Once a resolver has been turned to its electrical zero, something must lock its stator without shifting it. That is this part; one per motor, 400 a year.

The stator is 36.8 mm outside and stands 0.5 mm proud of its aluminium mount. The mount's rim is 52 mm outside and has three M3 threads, 8 mm deep, evenly spaced on a 45 mm circle. The screws are 10 mm long and tightened to 0.3 N·m. On the stator's rear face stands a socket, 4 mm thick radially and 10 mm wide, centred 13 mm from the axis, with corners rounded to 1.3 mm. It turns with the stator during alignment. A 16 mm washer and an M8 nut spin in the middle. The resolver works at 10 kHz, in dry air of about 110 °C.

A flat ring does it, cut by laser from 3 mm sheet with no tool to pay for. I choose 304 stainless because it is practically non-magnetic beside the resolver and needs no coating.

The bore is the one size to think about. The socket's corners swing at 15.5 mm radius, so a 32 mm bore lets it turn to any angle with 0.5 mm to spare, and the nut spins well inside. The ring still overlaps the stator by 2.4 mm all round.

Three 3.4 mm holes on 45 mm take the screws. At 0.3 N·m each pulls with about 500 N. The ring touches only the stator and bridges the 0.5 mm gap to the mount, so all of that force holds the resolver. With 3 mm under the heads, 6.5 mm of each screw is left for the thread. Outside it is 54 mm.

The model, in build123d:

```python
"""Resolver clamp."""

from math import cos, radians, sin
from build123d import *

CLEARANCE = {3: 3.4, 4: 4.5, 5: 5.5, 6: 6.6, 8: 9}
MOUNT_HUB_D = 52
MOUNT_PCD = 45
CLAMP_T = 3
RESOLVER_CLEAR = 32


def polar(r, angle):
    return r * cos(radians(angle)), r * sin(radians(angle))


def circle_of(count, d, first):
    return [polar(d / 2, first + 360 * k / count) for k in range(count)]


CLAMP_HOLES = circle_of(3, MOUNT_PCD, 60)
CLAMP_D = MOUNT_HUB_D + 2

with BuildPart() as clamp:
    with BuildSketch():
        Circle(CLAMP_D / 2)
        Circle(RESOLVER_CLEAR / 2, mode=Mode.SUBTRACT)
        with Locations(*CLAMP_HOLES):
            Circle(CLEARANCE[3] / 2, mode=Mode.SUBTRACT)
    extrude(amount=CLAMP_T)

result = clamp.part
```
